- Covers the front or the back of an ion pump's column, between two black side housings. It is a visible face and carries no vacuum load.
- Measure from the column's vertical centre line, mid-height and mid-plane.
- Four bosses with M5 threads, 10 mm across, end 82 mm from the mid-plane. They stand 47 mm to each side and 110.5 mm above and below the middle. Their threads begin in 90° countersinks 7.6 mm wide.
- The column behind is 112 mm wide and 255 mm high, and its face is 72 mm from the mid-plane.
- The column's top plate is 113 mm wide out to 81.5 mm from the mid-plane, and 118 mm wide within 68.5 mm of it.
- The housings begin 60 mm to each side. Their broad faces are 71 mm from the mid-plane. The column's edges should not show between plate and housings.
- Nothing may reach more than 95 mm from the mid-plane, and screw heads must lie flush.
- It stays on in bakes at 300 °C.
- Yearly quantity: 600.

This is a cosmetic cover that goes through every bake, so I make it from brushed 304L, which needs no paint. It is 2 mm sheet, laser cut and bent to a shallow U, 118 mm wide and, like the column, 255 mm high.

The plate lies on the four bosses, with its outer face 84 mm from the mid-plane. Its side returns are 15 mm deep and end at 69 mm. That is 2 mm behind the housings' faces, so the column's edges are hidden, and 0.5 mm short of the wide part of the top plate. There is 1 mm to the housings and 1 mm to the column on each side.

The screws are countersunk M5 with 11.2 mm heads. Over a usual 5.5 mm hole the cone would be 2.85 mm deep and break through the sheet. The holes are therefore 7.8 mm, which makes the cone 1.7 mm deep and leaves a 0.3 mm land. The heads are 3.1 mm deep, so they reach 1.1 mm below the sheet. They are 7.2 mm wide there, and the bosses' 7.6 mm countersinks take them. The plate's holes are drilled after bending, and their rims stay 2.4 mm clear of the bends.

The model, in CadQuery:

```python
"""Face plate."""

import cadquery as cq

HEIGHT = 255
COLUMN_W = 118
SHEET = 2
FACE_RETURN = 15
FACE_SCREW_PITCH = (221, 94)
SUNK_HEAD = {3: 6.72, 4: 8.96, 5: 11.2}  # ISO 10642
SUNK_HOLE = {3: 3.4, 4: 5.6, 5: 7.8}  # leaves a land under the head in 2 mm sheet


def channel(length, width, depth, t, r):
    """A sheet bent to a U: its back on z = 0, its length along x."""
    inside = (
        cq.Workplane("XY", origin=(0, 0, t))
        .box(length, width - 2 * t, depth - t, centered=(True, True, False))
        .edges("|X and <Z")
        .fillet(r)
    )
    return (
        cq.Workplane("XY")
        .box(length, width, depth, centered=(True, True, False))
        .edges("|X and <Z")
        .fillet(r + t)
        .cut(inside)
    )


result = (
    channel(HEIGHT, COLUMN_W, FACE_RETURN, SHEET, SHEET)
    .faces("<Z")
    .workplane(origin=(0, 0, 0))
    .rarray(*FACE_SCREW_PITCH, 2, 2)
    .cskHole(SUNK_HOLE[5], SUNK_HEAD[5], 90)
)
```
